Some customers' fingers have a single M5 screw, while our gripper jaw offers two M3 threads. Design the adapter between them; 3,000 a year. Datum: middle of the jaw's seating pad, X along jaw travel, Z up. The pad is 18 x 9 mm. The M3 threads are at X ±6 and reach 7 mm down, the first 2 mm taken by a sleeve seat. A hardened sleeve, 4.98 mm outside and 3.2 mm inside, stands 2 mm up from each. The finger's M5 goes in the middle, from above. Stay within X ±10, so that nothing passes the housing when the jaw is open, and below Z 16. Expect a pull of 350 N and a static 20 Nm tilting the finger about X. Clean, dry machines.

The block is 303 stainless, which cuts freely and needs no coating, milled from flat bar with the seating side first. It measures 20 x 8 x 7.5 mm.

The sleeves locate it in two 5 mm seats, 2.1 mm deep, so it rests on the pad and not on the sleeves. M3 x 10 screws pass through them. Their heads sink 0.3 mm below the top in 6.2 mm counterbores, leaving the finger a flat face.

Tilting about X is the hard case: 20,000 / 4 mm / 2 screws = 2,500 N each. An M3 of class 12.9 carries about 4,900 N at proof load, a factor of nearly two; class 8.8 would carry only about 2,900 N.

The M5 thread runs right through the middle. Only 0.4 mm is left between it and each counterbore over the top 3.3 mm; below that the wall is thicker. I accept this to keep the screws at their 12 mm pitch.

CAD program (CadQuery, mm):

```python
"""Jaw block."""

import cadquery as cq

LEAD = 0.3  # lead-in chamfers
EDGE = 0.2  # broken edges
FREE_PLAY = 0.1  # on faces that carry nothing
FINGER_PITCH = 12
SLEEVE_L = 4
SLEEVE_SEAT = 5
SLEEVE_SEAT_H = 2
BLOCK_L, BLOCK_W, BLOCK_H, BLOCK_CHAMFER, BLOCK_CBORE = 20, 8, 7.5, 1, 6.2
BLOCK_CBORE_H = 3.3
BLOCK_SEAT_H = SLEEVE_L - SLEEVE_SEAT_H + FREE_PLAY
CLEAR = {2.5: 2.7, 3: 3.4}

block = (
    cq.Workplane("XY")
    .box(BLOCK_L, BLOCK_W, BLOCK_H, centered=(True, True, False))
    .edges("<Z and |Y")
    .chamfer(BLOCK_CHAMFER)
    .faces(">Z")
    .edges()
    .chamfer(EDGE)
)
block = (
    block.faces(">Z")
    .workplane(origin=(0, 0, BLOCK_H))
    .hole(5)  # M5 for the finger
    .rarray(FINGER_PITCH, 1, 2, 1)
    .cboreHole(CLEAR[3], BLOCK_CBORE, BLOCK_CBORE_H)
)
block = (
    block.faces("<Z")
    .workplane(origin=(0, 0, 0))
    .rarray(FINGER_PITCH, 1, 2, 1)
    .cskHole(SLEEVE_SEAT, SLEEVE_SEAT + 2 * LEAD, 90, depth=BLOCK_SEAT_H)
)

result = block
```
